- Rides on an M5 screw and presses a spring under a camera slider's friction shoe. At the loose end it must also pull the shoe down. 300 a year.
- Datum: the screw's axis and the floor of the pocket that holds the nut.
- The pocket is 16 mm wide, with lower corners of 3.2 mm radius. Its back wall is 5.6 mm behind the axis; its open front is 7 mm before it.
- The nut rises 4 mm from the floor until it meets the screw's shoulder at 10 mm.
- A 10 mm spring stands on it with 19 to 101 N.
- The shoe's leg hangs from 7.5 to 12.3 mm before the axis, with a 10 mm eye. The eye's centre is 5.5 mm above the floor when the shoe is down, and 6.1 mm when it is up.
- A raceway begins 13.2 mm before the axis.

The pocket keeps the nut from turning, so its body is a block 15.8 mm wide with 0.1 mm of play on each side. It is 11 mm deep, which carries the whole spring, and 6 mm high, so that 4 mm of rise ends on the shoulder. The lower corners have 3.5 mm radii to sit on the floor inside the pocket's 3.2 mm ones.

A 5 mm peg on the front reaches 11.5 mm from the axis, into the shoe's eye but short of the raceway. On the floor the peg's underside is at 0.5 mm, exactly the eye's lower edge with the shoe down. As the nut rises, the peg moves free in the eye and the spring alone sets the force.

Brass runs well on a steel screw and along an aluminium pocket. I mill body and peg from one bar.

The part in CadQuery (millimetres):

```python
"""Drag nut."""

import cadquery as cq

SHOE_W = 15.8
DRAG_NUT_H, DRAG_NUT_L, DRAG_NUT_R = 6, 11, 3.5
PEG_D = 5
PEG_L = 6
PEG_CHAMFER = 0.5

peg = (
    cq.Workplane("XZ", origin=(0, DRAG_NUT_L / 2, DRAG_NUT_H / 2))
    .circle(PEG_D / 2)
    .extrude(-PEG_L)
)

nut = (
    cq.Workplane("XY")
    .box(SHOE_W, DRAG_NUT_L, DRAG_NUT_H, centered=(True, True, False))
    .edges("|Y and <Z")
    .fillet(DRAG_NUT_R)
    .union(peg)
    .faces(">Y")
    .edges()
    .chamfer(PEG_CHAMFER)
    .faces(">Z")
    .workplane(origin=(0, 0, 0))
    .hole(5)
)

result = nut
```
